- Carries a depth camera on top of a thin mast.
- Datum: mast axis x = y = 0, seat on the mast's head z = 0, front -y.
- Seat: 46 mm wide, from y -9 to 13. Two M4 screws come up through it at x ±16, y 0.
- Camera: 300 g, its weight about 51 mm ahead of the mast. Its foot, 52 x 40 mm, stands level with a 1/4-20 thread at y -20, 30 to 45 mm above the seat. The screw goes in from below, with a straight key.
- The camera tips 45 degrees down in front, so keep behind y -45.
- Twigs push the camera with 10 N, about 70 mm above the seat.
- Outdoors, dry; not shiny. Ten a year.

The camera's screw needs a key from below, yet the mast's head is almost under it. A solid block would have to be hollowed out; a folded C leaves the space open.

The bracket is 53 mm wide, laser cut from 2.28 mm 5052-H32 and bent twice. A foot lies on the mast's seat, a wall rises 36 mm at y -37, and a shelf runs back under the camera. Between foot and shelf there are 31 mm, so the screw can be entered by hand from behind. A 13 mm hole in the foot lets the key through in line with it. The shelf's hole is 6.8 mm.

That access hole is also the weakest section, with 40 mm of width left. The push and the camera's weight bring about 790 N mm there: 790/34.7 = 23 MPa.

Press nuts in the foot take the two M4 screws, so no spanner is needed on top. Black anodising keeps it dull.

The model, in OpenSCAD:

```openscad
// Camera bracket.

$fn = 96;
eps = 0.01;

TRIPOD_CLEAR = 6.8;
CLINCH_M4_HOLE = 5.4;
CLAMP_BOLT_X = 16;
HEAD_W = 53;
HEAD_H = 36;
HEAD_FRONT = -37;
HEAD_BACK = 13;
HEAD_SHELF = -3;
HEAD_EYE = 7;
HEAD_T = 2.28;
HEAD_BEND_R = 2.5;
CORNER_R = 4;
CAMERA_SCREW_Y = -20;

// The section of the bent sheet, open at the back once trimmed; x is the part's y, y its z.
module bent_section() {
    outside = HEAD_BEND_R + HEAD_T;

    module bend_centres()
        translate([HEAD_FRONT + outside, outside])
            square([HEAD_BACK + eps - HEAD_FRONT - outside, HEAD_H - 2 * outside]);

    difference() {
        offset(r = outside) bend_centres();
        offset(r = HEAD_BEND_R) bend_centres();
    }
}

// The outline from above, with its back corners rounded; it runs out past the front.
module outline(back) {
    front = HEAD_FRONT - 2 * CORNER_R;
    offset(r = CORNER_R) offset(delta = -CORNER_R)
        translate([-HEAD_W / 2, front])
            square([HEAD_W, back - front]);
}

module sheet() {
    intersection() {
        rotate([90, 0, 90])
            linear_extrude(HEAD_W + 2, center = true)
                bent_section();
        union() {
            translate([0, 0, -1])
                linear_extrude(HEAD_H / 2 + 1) outline(HEAD_BACK);
            translate([0, 0, HEAD_H / 2 - eps])
                linear_extrude(HEAD_H / 2 + 1) outline(HEAD_SHELF);
        }
    }
}

difference() {
    sheet();

    for (x = [-CLAMP_BOLT_X, CLAMP_BOLT_X])
        translate([x, 0, -eps])
            cylinder(d = CLINCH_M4_HOLE, h = HEAD_T + 2 * eps);

    translate([0, CAMERA_SCREW_Y, -eps]) {
        cylinder(d = TRIPOD_CLEAR, h = HEAD_H + 2 * eps);  // the camera's screw
        cylinder(r = 6.5, h = HEAD_T + 2 * eps);  // the way to it
    }

    translate([0, HEAD_FRONT - eps, HEAD_H / 2 - 3])
        rotate([-90, 0, 0])
            cylinder(d = HEAD_EYE, h = HEAD_T + 2 * eps);
}
```
